- Outlet for filtered air in the tail of a street sweeper. It lets air out, keeps rain from running in, and holds the exhaust hose.
- Datum: the axis of a 121 mm round hole in the tail panel, running fore and aft, where it meets the outer skin.
- Panel: 4 mm plastic, gently curved, turned 8 degrees in plan from square to the axis.
- Hose: 120 mm bore, coming straight along the axis from inside. It needs 25 mm of hold and a band clip, and must end 25 mm inside the datum.
- Air: up to 900 m³/h, the fan's free rating.
- Room outside: 35 mm from the datum.
- Sun, rain and hose-down. It is seen from behind.
- 100 a year.

One piece has to be a hose spigot, a grille and a collar that fits a curved, slanted panel. At 100 a year, printing in PA12 makes all three at once without a tool. Paint protects it from the sun.

The spigot is 120 mm outside with a 2 mm wall. It ends 50 mm inside the datum, which gives the hose its 25 mm.

Eight blades at 16 mm pitch fall outward at 32 degrees, so water on them runs out. Rain that falls more than about 13 degrees below the horizontal meets a blade. The blades are 2 mm thick. Square to the flow, 11.5 of every 16 mm stay open, which matters at this air speed.

The lowest blade meets the floor of the spigot. Whole, it would dam the water that a hose-down drives in between the blades, up to 10 mm deep. So it has a notch 10 mm wide at its middle, cut right through and down to the spigot's bore, where this water runs out. Rain at 13 degrees or more can pass the notch, but it lands within 61 mm, on the floor of the 67 mm long spigot, and drains the same way.

A collar 148 mm across and 2.9 mm thick follows the outer skin, with 0.1 mm left for glue. It covers the edge of the hole. The outer rim is cut square to the axis, so it stands 9 to 26 mm proud of the slanted panel.

The model, in build123d:

```python
"""Louvre. Lets the filtered air out through the tail

X forward, Y left, Z up, in mm; the origin is on the floor under the sweeper's rear axle.
The datum, where the hole's axis meets the outer skin, is at (-405.4, -277, 1022).
"""

import math
from functools import cache
from build123d import *

TAIL_R = 2000
TAIL_LINE = [(372, 150), (436, 690, 300), (421, 1130, 30), (335, 1340)]  # distance behind the axle, height


def outline(corners, inset=0.0):
    """A face in XY through corners (u, v) or (u, v, radius), moved in all round by inset."""
    points, ends = [Vector(c[0], c[1]) for c in corners], []
    way = math.copysign(1, sum(points[k - 1].cross(p).Z for k, p in enumerate(points)))
    for k, (p, c) in enumerate(zip(points, corners)):
        a, b = (p - points[k - 1]).normalized(), (points[(k + 1) % len(points)] - p).normalized()
        turn = math.atan2(a.cross(b).Z, a.dot(b))
        na, nb = (Vector(-v.Y, v.X) * way for v in (a, b))
        p = p + (na + nb) * (inset / (1 + na.dot(nb)))
        radius = c[2] - inset * math.copysign(1, turn * way) if len(c) > 2 and c[2] else 0
        reach = max(radius, 0) * math.tan(abs(turn) / 2)
        ends.append((p - a * reach, a, p + b * reach))
    edges = []
    for k, (start, heading, end) in enumerate(ends):
        if (start - ends[k - 1][2]).length > 1e-6:
            edges.append(Edge.make_line(ends[k - 1][2], start))
        if (end - start).length > 1e-6:
            edges.append(Edge.make_tangent_arc(start, heading, end))
    face = Face(Wire(edges))
    return face if face.normal_at().Z > 0 else -face


def barrel(line, t, centre, heading, arc, back):
    """What lies t inside a line of (distance along heading, z, radius), swung by arc about an upright axis at centre."""
    way = Vector(1, 0).rotate(Axis.Z, heading)
    start = way.rotate(Axis.Z, -arc / 2)
    corners = [(c[0] - way.dot(Vector(centre)), *c[1:]) for c in [*line, (back, line[-1][1]), (back, line[0][1])]]
    plane = Plane(origin=centre, x_dir=start, z_dir=start.cross(Vector(0, 0, 1)))
    return Solid.revolve(plane * outline(corners, t), arc, Axis(centre, (0, 0, 1)))


def prism(face, plane, start, end):
    """A sketch laid on a plane and drawn from start to end along its normal."""
    return Solid.extrude(plane.offset(start) * face, plane.z_dir * (end - start))


@cache
def tail_body(t=0):
    return barrel(TAIL_LINE, t, (TAIL_R - 430, 0), 180, 34, 250)


LOUVRE, DUCT = (-277, 1022), 120


def disc(u, v, d):
    return Pos(u, v) * Face(Wire.make_circle(d / 2))


LOUVRE_END = -355
BOND = 0.1  # glue line; a bead of methacrylate takes up the scatter of the formed panels


def plate(face, plane, start, end, mode=Mode.ADD):
    """Extrudes a sketch from start to end along the plane's normal."""
    extrude(plane.offset(start) * face, end - start, dir=plane.z_dir, mode=mode)


def rod(d, start, end, u=0, v=0, plane=Plane.XY, mode=Mode.ADD):
    plate(disc(u, v, d), plane, start, end, mode)


with BuildPart() as part:
    face = -422
    for z in range(-48, 65, 16):
        plate(Pos(face, LOUVRE[1] + z) * outline([(0, -12), (16, -2), (16, 0.4), (0, -9.6)]), Plane.XZ, -LOUVRE[0] - DUCT, -LOUVRE[0] + DUCT)
    rod(DUCT - 2, face, LOUVRE_END, *LOUVRE, Plane.YZ, Mode.INTERSECT)
    # A notch drains the floor behind the lowest blade; the spigot's wall, added next, stays whole under it
    plate(Pos(*LOUVRE) * outline([(-5, -60), (5, -60), (5, -46), (-5, -46)]), Plane.YZ, face - 1, face + 17, Mode.SUBTRACT)
    plate(disc(*LOUVRE, DUCT) - disc(*LOUVRE, DUCT - 4), Plane.YZ, face, LOUVRE_END)
    add((prism((disc(*LOUVRE, DUCT + 28) - disc(*LOUVRE, DUCT - 2)).face(), Plane.YZ, -450, LOUVRE_END) & tail_body(-3)) - tail_body(-BOND))

result = part.part
```
